- The only part of the rotor that touches the wafers' edges when a cassette turns over in a spin dryer. It wears and is changed by hand.
- Slides over a 9.525 mm steel rod that stands 207.5 mm out of a plate (datum: the plate's face).
- A steel block with a hollow of 5.675 mm radius, 200.5 to 206 mm from the plate, backs up the rod's end from outside through this part. It must also keep the part from sliding off, until the rod is pressed 1.1 mm inward.
- Wafer edges lie 7.7 mm from the rod's axis; the gap must be 0.6 to 1.9 mm.
- The block's reaction is 243 N at 2,000 rpm.
- 20 to 80 °C, deionised water, acid traces; no particles or metal on the wafers.
- 200 needed yearly.

PFA withstands the acid and 80 °C and is soft against a wafer's edge. It comes as extruded tube, and 12.7 mm outside puts its surface 1.3 mm from the wafers. The bore is reamed to a push fit on the rod, so the sleeve can be turned to a fresh face as it wears.

The front 7.5 mm is turned down to 11.3 mm to lie in the block's hollow. The shoulder behind this neck, 0.7 mm high, catches on the block. Pressing the rod inward frees it, so no clip is needed. The neck takes 243 N over 9.6 x 5.5 mm, or 4.6 MPa.

PFA grows far more than steel, about 1.4 mm here between 20 and 80 °C. At 206 mm long the sleeve has 0.5 mm free at the block and 1.5 mm at the plate, 2.0 mm in all. A taper at the rear end helps it past the block.

The part in FreeCAD (millimetres):

```python
"""Retainer sleeve.

z = 0 is the neck's front end, level with the rod's tip and 207.5 from the plate's face; z runs toward the plate.
"""

import FreeCAD as App
import Part
from FreeCAD import Vector

ROD_D = 9.525
RETAINER_LEAD_IN = (1.5, 0.7)  # on the rod's tip and the sleeve's rear end
SLEEVE_D, SLEEVE_L = 12.7, 206  # reamed to a push fit on the rod; it has 2 of room to grow when hot
NECK_D, NECK_L = 11.3, 7.5  # its shoulder catches behind the support until a finger presses the rod inward

r, (lead_l, lead_r) = SLEEVE_D / 2, RETAINER_LEAD_IN
neck = Part.makeCylinder(NECK_D / 2, NECK_L)
body = Part.makeCylinder(r, SLEEVE_L - lead_l - NECK_L, Vector(0, 0, NECK_L))
lead_in = Part.makeCone(r, r - lead_r, lead_l, Vector(0, 0, SLEEVE_L - lead_l))
bore = Part.makeCylinder(ROD_D / 2, SLEEVE_L + 2, Vector(0, 0, -1))
sleeve = neck.multiFuse([body, lead_in]).cut(bore).removeSplitter()

result = sleeve
Part.show(result)
```
